The hub joins a centrifuge rotor, about 4.4 kg when loaded, to its drive head and goes through the autoclave with it. Zero is where the head's cone, 35° to the axis and widening downward, meets its 29.94 mm cylinder, which ends at z 23.5.

Two pointed 3.98 mm pins, 8.5 mm from the axis, reach z 31.5 and drive with up to 1.5 N m; users won't line them up. Two sprung pawls between z 12.1 and 18.5 swing out to a radius of 17.7 mm (18.4 with no rotor on) and fold to 14.6; they have 14° ramps underneath and must be pushed in as the rotor comes down. The yoke, 32 mm thick with a 27 mm bore, sits at z 33, with 4 mm dowels at ±17.75 mm. Above it a handle screws on, M27 x 1.5. A 7 mm plunger runs through the centre, and its button stops on you at z 76. The buckets' rims come within 24.5 mm of the axis. 3,000 yearly.

Almost everything here is round and must run true to one axis, so it is turned from 303 stainless, which machines well and stands the autoclave.

The bore is 30 mm, 0.03 mm a side over the head. Below, it opens at 35° to a radius of 20.6 mm. That cone is the seat, and on the way down it catches the pawls at 18.4 mm and folds them in. They spring out into a groove of 18.5 mm radius, whose floor rises outward at 14° to match their ramps. The outside radius is 22 mm, which leaves 3.5 mm of wall there and 2.5 mm to the buckets.

Eight 4.2 mm holes receive the two pins. Their funnels are 7.5 mm wide but only 6.5 mm apart, so they meet in ridges with no flat for a pin to rest on.

A 27 mm spigot centres the yoke, with a relief before the thread. The dowels are pressed in.

CAD program (CadQuery, mm):

```python
"""Hub."""

from math import atan2, cos, degrees, hypot, radians, sin, tan
import cadquery as cq

TIGHT = 0.03  # dowel holes are reamed under size
HEAD_R = 15
CONE = 35
PIVOT = (6.5, 5.5)
HUB_R, HUB_Z, GROOVE_R, GROOVE_Z, WEDGE, CEILING = 22, (-8, 33), 18.5, (12.35, 19), 14, 24
SPIGOT_D, SPIGOT_TOP, DOWEL_R = 27, 76, 17.75
PLUNGER_D = 7
YOKE_T = 32
HANDLE_Z = (HUB_Z[1] + YOKE_T, 98)


def turned(profile):
    """A solid of revolution about z, from (radius, height) corners."""
    return cq.Workplane("XZ").polyline(profile).close().revolve(360, (0, 0), (0, 1))


def ledge_z(r):
    """The height of the hub's ledge, and of the ramp under a pawl, at that radius."""
    return GROOVE_Z[0] + (r - HEAD_R) * tan(radians(WEDGE))


PIN_R, PIN_ANGLE = hypot(*PIVOT), degrees(atan2(PIVOT[1], PIVOT[0]))
DRIVE_HOLES = [(PIN_R * cos(radians(PIN_ANGLE + a)), PIN_R * sin(radians(PIN_ANGLE + a))) for a in range(0, 360, 45)]
DOWELS = [(0, s * DOWEL_R) for s in (-1, 1)]
DRIVE_HOLE, FUNNEL_D, DOWEL_DEPTH, RELIEF = (4.2, 8), 7.5, 6.5, (HANDLE_Z[0] - 3, HANDLE_Z[0] + 1)
MOUTH_R = HEAD_R - HUB_Z[0] * tan(radians(CONE))

(low, top), r = HUB_Z, SPIGOT_D / 2
hub = turned([
    (MOUTH_R, low), (HUB_R, low), (HUB_R, top), (r - 0.02, top),
    (r - 0.02, RELIEF[0]), (r - 1.2, RELIEF[0]), (r - 1.2, RELIEF[1]), (r, RELIEF[1]),
    (r, SPIGOT_TOP - 1), (r - 1, SPIGOT_TOP), (PLUNGER_D / 2 + 0.1, SPIGOT_TOP),
    (PLUNGER_D / 2 + 0.1, CEILING), (HEAD_R, CEILING),
    (HEAD_R, GROOVE_Z[1]), (GROOVE_R, GROOVE_Z[1]), (GROOVE_R, ledge_z(GROOVE_R)),
    (HEAD_R, GROOVE_Z[0]), (HEAD_R, 0),
])

# the funnels meet in ridges, so the rotor's weight turns the pins into line
d, depth = DRIVE_HOLE
drive_hole = turned([
    (0, 0), (FUNNEL_D / 2, 0), (d / 2, (FUNNEL_D - d) / 2), (d / 2, depth), (0, depth + 0.3 * d),
])
for x, y in DRIVE_HOLES:
    hub = hub.cut(drive_hole.translate((x, y, CEILING)))

d = 4 - TIGHT
dowel_hole = turned([(0, 0), (d / 2, 0), (d / 2, -DOWEL_DEPTH), (0, -DOWEL_DEPTH - 0.3 * d)])
for x, y in DOWELS:
    hub = hub.cut(dowel_hole.translate((x, y, top)))

result = hub
```
